In a machine that bends a patient's leg, a carriage runs on a hollow rail and a 12 mm ball screw turns inside. This piece takes the nut's thrust up through the rail's 12 mm slot, closed by two rubber lips, to the carriage's flat underside 40.5 mm above the screw's axis. The nut has a Ø24 body, 30 mm long, behind a Ø40 flange 10 mm thick, cut to 30 mm high by flats above and below, with four 4.5 mm holes on a 32 mm circle; it pushes with 1,580 N, pulls with 470 N and must not be side-loaded when the carriage pitches. At each end of travel a roller opens a switch when pushed to 3 mm from the slot's middle and bottoms at 5 mm. With the carriage at an end buffer, the roller there stands 10 mm beyond the face that meets the buffer: the flange at one end, this piece at the other. Behind each buffer a bearing block rises to 16 mm above the axis. The chamber is 58 mm wide, from 23 mm below the axis to 29 mm above; 200 are needed a year.

The nut must push without being held square. I let its flange bear on a ridge 4 mm high at the level of the screw's axis, so the carriage can pitch without bending the screw. The ridge sees 1,580 N / (4 × 15 mm) = 26 MPa, which 6061 carries easily. The Ø25 seat leaves the nut 0.5 mm all round, and four M3 threads take shoulder screws for the pull.

The fin is 8 mm thick: its flanks lie 4 mm from the slot's middle, 1 mm past the switch's opening point and 1 mm short of bottoming. Its length is 42 mm of block, 10 mm of flange and 19 mm at each end (10 mm to the roller and 9 mm of nose), so 90 mm. Its underside, 17 mm above the axis, passes 1 mm over the bearing blocks. Both noses taper to 1.6 mm, to part the lips and lead the rollers aside.

On top, a Ø4 dowel hole between two M4 threads locates the carriage; the dowel alone would see 126 MPa in shear. It is milled from bar, the body from below and the fin from above. The seat, the screw's bore, the ridge and the M3 threads are cut from the flange's end, with tools long enough to pass the 29 mm of fin that overhangs it.

The model, in FreeCAD:

```python
"""Drive block. z runs along the screw from the nut's flange; the fin, +y, rises through the rail's slot. The nut passes thrust alone, and the carriage takes the tilt."""

import math
import FreeCAD as App
import Part
from FreeCAD import Vector

AXLE_Z = 98
SCREW_Z = 36
NUT_L = 40
NUT_FLANGE_T = 10
NUT_PCD = 32
NUT_SEAT = 25
ROCKER_W = 4
ROCKER_H = 1.2
DRIVE_L, DRIVE_W, DRIVE_H, DRIVE_BORE = 42, 42, 34, 14
FIN_L, FIN_T, FIN_NOSE, FIN_TIP, FIN_SCREWS = 90, 8, 9, 1.6, 40  # its noses part the seals, and are the cams of the limit switches
FIN_MID = (DRIVE_L - NUT_FLANGE_T) / 2
CORE_H = 43
FIN_TOP = AXLE_Z - CORE_H / 2 - SCREW_Z
PITCH = {2: 0.4, 2.5: 0.45, 3: 0.5, 4: 0.7, 5: 0.8, 6: 1}
DOWEL_PRESS = 0.02
NEAR, FAR = -1, 1
SIDES = (NEAR, FAR)
Y = Vector(0, 1, 0)
Z = Vector(0, 0, 1)


def cos(degrees):
    return math.cos(math.radians(degrees))


def tan(degrees):
    return math.tan(math.radians(degrees))


def corners(length, width):
    return [(i * length / 2, j * width / 2) for i in SIDES for j in SIDES]


def square_pattern(pcd):
    """Four holes on a bolt circle, at 45 degrees."""
    return corners(pcd * cos(45), pcd * cos(45))


def drill_point(d):
    return d / 2 / tan(59)


def bored(point, into, d, depth):
    """Flat-bottomed or through."""
    return Part.makeCylinder(d / 2, depth, point, into)


def drilled(point, into, d, depth, lead=0):
    """Blind, with a lead-in where something is put into it."""
    tool = bored(point, into, d, depth).fuse(Part.makeCone(d / 2, 0, drill_point(d), point + into * depth, into))
    if lead:
        tool = tool.fuse(Part.makeCone(d / 2 + lead, d / 2, lead, point, into))
    return tool


def tapped(point, into, size, depth):
    """Blind, drilled three pitches past the thread."""
    core, floor = size - PITCH[size], depth + 3 * PITCH[size]
    return drilled(point, into, core, floor).fuse(bored(point, into, size, depth))


def fin_outline():
    half = [(-FIN_TIP / 2, -FIN_L / 2), (-FIN_T / 2, FIN_NOSE - FIN_L / 2), (-FIN_T / 2, FIN_L / 2 - FIN_NOSE), (-FIN_TIP / 2, FIN_L / 2)]
    outline = half + [(-x, z) for x, z in reversed(half)]
    points = [Vector(x, FIN_TOP, FIN_MID + z) for x, z in outline]
    return Part.Face(Part.makePolygon(points + points[:1]))


body = Part.makeBox(DRIVE_W, DRIVE_H, DRIVE_L - ROCKER_H, Vector(-DRIVE_W / 2, -DRIVE_H / 2, ROCKER_H))
rocker = Part.makeBox(DRIVE_W, ROCKER_W, ROCKER_H, Vector(-DRIVE_W / 2, -ROCKER_W / 2, 0))
fin = fin_outline().extrude(Y * (DRIVE_H / 2 - FIN_TOP))
block = body.fuse([rocker, fin]).removeSplitter()

holes = [
    bored(Vector(0, 0, 0), Z, NUT_SEAT, NUT_L - NUT_FLANGE_T + 1),
    bored(Vector(0, 0, 0), Z, DRIVE_BORE, DRIVE_L),
]
holes += [tapped(Vector(x, y, ROCKER_H), Z, 3, 9) for x, y in square_pattern(NUT_PCD)]
holes += [tapped(Vector(0, FIN_TOP, FIN_MID + s * FIN_SCREWS / 2), -Y, 4, 9) for s in SIDES]
holes.append(drilled(Vector(0, FIN_TOP, FIN_MID), -Y, 4 - DOWEL_PRESS, 9, 0.3))
for hole in holes:
    block = block.cut(hole)

result = block.removeSplitter()
Part.show(result)
```
